A tall, narrow door closes the cable space of an indoor cabinet, carries a nameplate on two 3 mm rivets 72 mm apart and must open at least 95 degrees; 2,000 are needed a year. Measured from the hinge pin's axis, 5.6 mm behind the door's front, and from mid-height: four hinges, each with one leaf welded to the door's back, sit at -930.5, -270.1, 225.2 and 885.6; the frame's hinge leaves show a flat face 6.8 mm toward the free side; a ladder flange, 81 to 106 mm to the free side and 16 mm behind the front, is where the shut door lands. Fixed covers begin at ±997, straps 16 mm behind the front reach in to ±986, and three quarter-turn latch studs of 9.5 mm, with two stop lugs of 6.3 mm radius and 40 degrees each, stand 65.3 mm from the pin at 0 and ±972.5. Released, the outer studs' lugs lie level and the middle one's upright; seen from the front, the top stud locks by a quarter turn anticlockwise, the other two clockwise.

A shallow tray of 1.5 mm DC01 is stiff enough for a door 93 mm wide and 1,989 high, and needs no welded frame. It is laser-cut and bent, long flanges first, so that the short ones fold in between them.

The flanges differ in depth. The free one is 16 mm and lands on the ladder flange. The ends are 13 mm, to stay 3 mm in front of the straps. The hinge flange is 11 mm, because its edge swings round onto the frame leaves: at 11 mm it stops the door at 107 degrees, at 16 mm it would strike the frame's jamb, 14 mm behind the front, before the door was shut.

The latch holes are 9.8 mm, each with two notches of 130 degrees. A stud's 40-degree lugs can turn 90 degrees in them, so the sheet itself stops the latch. Two small holes take a nameplate's rivets.

The part in CadQuery (millimetres):

```python
"""Wireway door.

The origin is the middle of its front face; x runs toward the hinges, y up and z out to the front.
The hinge pin's axis is at x = 40.8, z = -5.6.
"""

from math import cos, radians, sin
import cadquery as cq

WIDTH = 508
HEIGHT = 2286
MID = HEIGHT / 2
FRONT_MID = MID - 2.5  # the door's mid-height above the cabinet's base
SHEET, THIN = 2, 1.5
CORNER_GAP = 0.3
JAMB_Y = 14
SEAT_Y = JAMB_Y + SHEET  # depth of the straps and the ladder flange behind the door's front
COVER_INSET = 8
DOOR_X, DOOR_HEIGHT = (407, WIDTH - COVER_INSET), 1989
DOOR_MID = sum(DOOR_X) / 2
DOOR_END_FLANGE, DOOR_HINGE_FLANGE, DOOR_BEND = 13, 11, 3
LATCH_INSET = 22  # from the door's free edge and from its ends
LATCH_X, LATCH_RISE = DOOR_X[0] + LATCH_INSET, DOOR_HEIGHT / 2 - LATCH_INSET
LATCHES = [(FRONT_MID - LATCH_RISE, 0, -90), (FRONT_MID, -90, -90), (FRONT_MID + LATCH_RISE, 0, 90)]
STUD_D = 9.5
STUD_PLAY = 0.3
STOP_R, STOP_ANGLE, STOP_LUGS = 6.3, 40, (0, 180)  # the stud's stop lugs
NAMEPLATE_Z = 1207
NAMEPLATE_RIVETS = (-36, 36)
RIVET_HOLE = 3.1


def sector(r, start, end, centre=(0, 0)):
    def rim(angle):
        return centre[0] + r * cos(radians(angle)), centre[1] + r * sin(radians(angle))

    return (
        cq.Workplane("XY")
        .moveTo(*centre)
        .lineTo(*rim(start))
        .threePointArc(rim((start + end) / 2), rim(end))
        .close()
    )


def folded(plane, t, width, left, right, r):
    """Section of a sheet with its face on z = 0 and a flange bent back at either side; r is the inside radius."""
    w, outer = width / 2, r + t
    return (
        cq.Workplane(plane)
        .moveTo(-w, -left)
        .lineTo(-w, -outer)
        .tangentArcPoint((outer, outer))
        .lineTo(w - outer, 0)
        .tangentArcPoint((outer, -outer))
        .lineTo(w, -right)
        .lineTo(w - t, -right)
        .lineTo(w - t, -outer)
        .tangentArcPoint((-r, r))
        .lineTo(-w + outer, -t)
        .tangentArcPoint((-r, -r))
        .lineTo(-w + t, -left)
        .close()
    )


def tray(width, height, left, right, ends, r=THIN):
    """A panel with its face on z = 0 and four flanges behind it, which meet at the corners."""
    t, m = THIN, THIN / 2
    x, y, relief = width / 2 - m, height / 2 - m, t + r + CORNER_GAP
    panel = folded("XZ", t, width, left, right, r).extrude(height / 2 - relief, both=True)
    panel = panel.union(folded("YZ", t, height, ends, ends, r).extrude(width / 2 - relief, both=True))
    # past the bend reliefs the side flanges lap the ends of the others
    flanges = cq.Workplane("XY", origin=(0, 0, -relief))
    panel = panel.union(flanges.center(-x, 0).rect(t, height).extrude(relief - left))
    panel = panel.union(flanges.center(x, 0).rect(t, height).extrude(relief - right))
    return panel.union(
        flanges.pushPoints([(0, -y), (0, y)]).rect(2 * (x - m - CORNER_GAP), t).extrude(relief - ends)
    )


door = tray(DOOR_X[1] - DOOR_X[0], DOOR_HEIGHT, SEAT_Y, DOOR_HINGE_FLANGE, DOOR_END_FLANGE, DOOR_BEND)

for z, released, turn in LATCHES:  # each hole has two notches that limit its stud to a quarter turn
    centre = (LATCH_X - DOOR_MID, z - FRONT_MID)
    start, end = sorted((released, released + turn))
    door = door.cut(cq.Workplane("XY").moveTo(*centre).circle((STUD_D + STUD_PLAY) / 2).extrude(-THIN))
    for lug in STOP_LUGS:
        notch = sector(STOP_R + STUD_PLAY, lug + start - STOP_ANGLE / 2, lug + end + STOP_ANGLE / 2, centre)
        door = door.cut(notch.extrude(-THIN))

door = door.cut(
    cq.Workplane("XY")
    .pushPoints([(x, NAMEPLATE_Z - FRONT_MID) for x in NAMEPLATE_RIVETS])
    .circle(RIVET_HOLE / 2)
    .extrude(-THIN)
)

result = door
```
